A 15 kg battery, 280 wide, 250 long and 130 mm high, slides into a robot from the rear and needs a seat. It enters over a sill 37 mm above the base plate, so its underside must run at 39 mm. Ribs stand 145 mm either side of the centre line. Two 10 mm pins in the battery's nose, 80 mm either side and 20 mm above its underside, should find a hold. M5 screws through its ears come down 129 mm either side, 135 mm behind its middle. The base has M5 threads 97 mm either side, 105 mm ahead of and 120 mm behind that middle, and between them an opening of 210 x 190 mm that must be closed. A charge port's bracket stands at the rear, with screws 70 mm either side, 143 mm behind the middle. Braking reaches 2 m/s². Quantity: 300 a year.

Floor, rails and front stop can all come from one sheet. I laser-cut 1.5 mm galvanised DX51D, which needs no coating after bending, so the sliding surfaces have no paint to scrape off.

Each side is bent three times: up from the floor, out to a runner at 39 mm, and up again to a lip. The lips guide the battery with 1 mm a side and stay 2.5 mm clear of the ribs. The flat floor closes the base's opening and runs on rearwards under the charge port's bracket.

The front wall is bent up to 73 mm, with two 11 mm holes for the pins. They hold the nose down and sideways with no screw where nobody could reach it. Braking pushes with only 15 x 2 = 30 N. At the rear, pressed-in nuts under the runners take the ears' screws, because 1.5 mm sheet is too thin to tap.

The part in FreeCAD (millimetres):

```python
"""Battery tray. Its floor closes the base's opening; its sides rise to the runners, whose lips guide the battery."""

import math
import FreeCAD as App
import Part
from FreeCAD import Vector

FLOOR_GAP = 23
BASE_T = 6
TRAY_T = 1.5
BATTERY = (280, 250, 130)
BATTERY_Y = 300
BATTERY_Z = 68
BATTERY_PIN = (10, 12)
BATTERY_PIN_AT = (80, 20)
BATTERY_EAR = (18, 18)
BATTERY_EAR_X = 129
TRAY_X, TRAY_LIP, TRAY_WALL, TRAY_BOLT_X, TRAY_BOLT_Y, CLINCH_HOLE = 116, 14, 73, 97, (195, 420), 6.4
PORT_WALL = 427
PORT_FOOT = 25
PORT_FOOT_X = 70
CLEAR = {3: 3.4, 4: 4.5, 5: 5.5, 6: 6.6, 8: 9}
OUT_Y = Vector(0, 1, 0)


def both_sides(*points):
    return [(side * x, y) for x, y in points for side in (-1, 1)]


def at(points, z=0):
    return [Vector(x, y, z) for x, y in points]


BASE_TOP = FLOOR_GAP + BASE_T
TRAY_BOLTS = both_sides(*((TRAY_BOLT_X, y) for y in TRAY_BOLT_Y))
BATTERY_BOLTS = both_sides((BATTERY_EAR_X, BATTERY[1] / 2 + BATTERY_EAR[1] - 8))  # from the battery's middle
PORT_FOOT_BOLTS = both_sides((PORT_FOOT_X, PORT_WALL + 16))


def holes(d, depth, places, out=Vector(0, 0, 1)):
    """Plain holes that run from each place, against the outward direction."""
    return [Part.makeCylinder(d / 2, depth, p, out * -1) for p in places]


def outline(points):
    """A polygon."""
    corners = at(points)
    return Part.Face(Part.makePolygon(corners + corners[:1]))


def folded(line, t, radius, normal):
    """The section of bent sheet along a middle line, with that inside radius."""
    ways = [(b - a).normalize() for a, b in zip(line, line[1:])]
    lefts = [normal.cross(w) for w in ways]
    middle = radius + t / 2
    skins = []
    for off in (t / 2, -t / 2):
        edges = []
        last = line[0] + lefts[0] * off
        for k, corner in enumerate(line[1:-1]):
            a, b = ways[k], ways[k + 1]
            turn = math.copysign(1, a.cross(b).dot(normal))
            run = middle * math.tan(a.getAngle(b) / 2)
            start = corner - a * run + lefts[k] * off
            end = corner + b * run + lefts[k + 1] * off
            center = corner - a * run + lefts[k] * (turn * middle)
            mid = center + (corner - center).normalize() * (middle - turn * off)
            edges.append(Part.LineSegment(last, start).toShape())
            edges.append(Part.Arc(start, mid, end).toShape())
            last = end
        edges.append(Part.LineSegment(last, line[-1] + lefts[-1] * off).toShape())
        skins.append(edges)
    first, final = [
        Part.LineSegment(p + left * (t / 2), p - left * (t / 2)).toShape()
        for p, left in ((line[0], lefts[0]), (line[-1], lefts[-1]))
    ]
    return Part.Face(Part.Wire(skins[0] + [final] + skins[1][::-1] + [first]))


t, runner, flat = TRAY_T, BATTERY_Z - BASE_TOP - TRAY_T / 2, TRAY_X - 4
lip, nose = BATTERY[0] / 2 + 1 + t / 2, -BATTERY[1] / 2 - 0.5 - t / 2
rear, end = BATTERY[1] / 2 + BATTERY_EAR[1], PORT_WALL + PORT_FOOT - BATTERY_Y
left = [(TRAY_X, t / 2), (TRAY_X, runner), (lip, runner), (lip, runner + TRAY_LIP)]

sides = folded([Vector(x, rear, z) for x, z in [(-x, z) for x, z in left[::-1]] + left], t, t, Vector(0, -1, 0))
sides = sides.extrude(Vector(0, -(rear - nose - 6), 0))
front = folded([Vector(-flat, y, z) for y, z in ((0, t / 2), (nose, t / 2), (nose, TRAY_WALL))], t, t, Vector(1, 0, 0))
front = front.extrude(Vector(2 * flat, 0, 0))
floor = outline([(-flat, 0), (flat, 0), (flat, rear + 3), (PORT_FOOT_X + 9, end), (-PORT_FOOT_X - 9, end), (-flat, rear + 3)])
floor = floor.extrude(Vector(0, 0, t))
part = sides.fuse(front).removeSplitter().fuse(floor).removeSplitter()

cuts = holes(CLEAR[5], t, at([(x, y - BATTERY_Y) for x, y in TRAY_BOLTS + PORT_FOOT_BOLTS], t))
cuts += holes(CLINCH_HOLE, t, at(BATTERY_BOLTS, runner + t / 2))
cuts += holes(BATTERY_PIN[0] + 1, t, [Vector(x, nose + t / 2, BATTERY_Z - BASE_TOP + z) for x, z in both_sides(BATTERY_PIN_AT)], OUT_Y)

result = part.cut(Part.makeCompound(cuts)).removeSplitter()
Part.show(result)
```
